This is the top surface of a truck's nose to the right of its centre panel; it carries a loudspeaker and a battery display. Measure from its inner front corner, outward and back. The folded wall it closes runs from 8 out at the front to 178 out at 60 back, stays there to 240, steps in to 131, and ends at 335; the wall's outer bend radius is 3.9 mm. The surface falls 10 mm outward. A rib of 1.9 mm sheet, 25 mm high, is welded under its inner edge from front to back. The speaker, 86 mm across with a 62 mm mouth and four M4 threads on a 76 mm circle, hangs under the sheet at 52 out, 123 back; its grille, also 86 mm across, lies on top. The display sits at 55, 225; its body is 66 by 40, and its barbs grip panels up to 2 mm. Only hands press on it. One per truck, 200 a year.

The display settles the sheet: its barbs grip up to 2 mm, so 1.9 mm DC01 snaps in firmly without screws. Its opening is 66.4 by 40.4, which leaves 0.2 mm each side and hides under the bezel.

The plate stays flat and is simply laid at the slope, so it needs no folds. Laser cutting gives the outline and every opening in one pass. The outline follows the wall below, and its outer corners have the same 3.9 mm radius as the wall's bends; after welding the edge can be ground flush without a step.

The speaker gets a 62 mm hole over the mouth of its cone and four 4.5 mm holes for M4 screws from above, which also hold the grille. Between the speaker's hole and the display's opening 51 mm of sheet remains. The weak place is the inner edge, where the two openings leave strips of only 21 and 22 mm; alone these would give under a hand, so the rib below carries them. It is powder coated together with the welded nose. Powder adds 0.06 to 0.1 mm a face, and on both faces that makes 2.02 to 2.1 mm, too thick for the display's barbs; so the underside is masked for 5 mm round the display's opening, which keeps the sheet there within 2 mm.

The model, in FreeCAD:

```python
"""Right shoulder."""

import math
import FreeCAD as App
import Part
from FreeCAD import Vector

SKIN = 1.9
SKIN_R = 2
CLEARANCE = {3: 3.4, 4: 4.5, 5: 5.5, 6: 6.6, 8: 9}
NOSE_W = 750
NOSE_L = 335
FLAT_W, CHAMFER_DEPTH = 410, 60
STEP_Y, WAIST_W = 240, 656
TOP_W = 394
SHOULDER_FALL = 10
SHOULDER_SLOPE = math.degrees(math.atan2(SHOULDER_FALL, (NOSE_W - TOP_W) / 2))
NOSE_PLAN = [(FLAT_W / 2, 0), (NOSE_W / 2, CHAMFER_DEPTH), (NOSE_W / 2, STEP_Y), (WAIST_W / 2, STEP_Y), (WAIST_W / 2, NOSE_L)]
SPEAKER_AT = (52, 123)
SPEAKER_PCD = 76
DISPLAY_AT, DISPLAY_SIZE = (55, 225), (72, 46)
BEZEL = 3


def ring(pcd, count, first=0):
    return [(pcd / 2 * math.cos(a), pcd / 2 * math.sin(a)) for a in (math.radians(first + k * 360 / count) for k in range(count))]


def outline(points):
    """A polygon plate; a third number rounds that corner."""
    corners = [Vector(p[0], p[1], -SKIN) for p in points]
    shape = Part.Face(Part.makePolygon(corners + corners[:1])).extrude(Vector(0, 0, SKIN))
    for x, y, radius in (p for p in points if len(p) == 3):
        middle = Vector(x, y, -SKIN / 2)
        shape = shape.makeFillet(radius, [e for e in shape.Edges if e.CenterOfMass.distanceToPoint(middle) < 0.001])
    return shape


def round_holes(d, places):
    return [Part.makeCylinder(d / 2, SKIN + 2, Vector(x, y, -SKIN - 1)) for x, y in places]


stretch = 1 / math.cos(math.radians(SHOULDER_SLOPE))
plan = [((x - TOP_W / 2) * stretch, y) for x, y in NOSE_PLAN]
radii = (SKIN_R + SKIN, SKIN_R + SKIN, SKIN_R + SKIN, SKIN_R)
(module_x, module_y), (w, h) = DISPLAY_AT, DISPLAY_SIZE

top = outline([(0, 0), *[(*p, r) for p, r in zip(plan, radii)], plan[-1], (0, NOSE_L)])
cuts = round_holes(62, [SPEAKER_AT])
cuts += round_holes(CLEARANCE[4], [(SPEAKER_AT[0] + x, SPEAKER_AT[1] + y) for x, y in ring(SPEAKER_PCD, 4, 45)])
window_w, window_h = w - 2 * BEZEL + 0.4, h - 2 * BEZEL + 0.4
cuts.append(Part.makeBox(window_w, window_h, SKIN + 2, Vector(module_x - window_w / 2, module_y - window_h / 2, -SKIN - 1)))

result = top.cut(cuts)
Part.show(result)
```
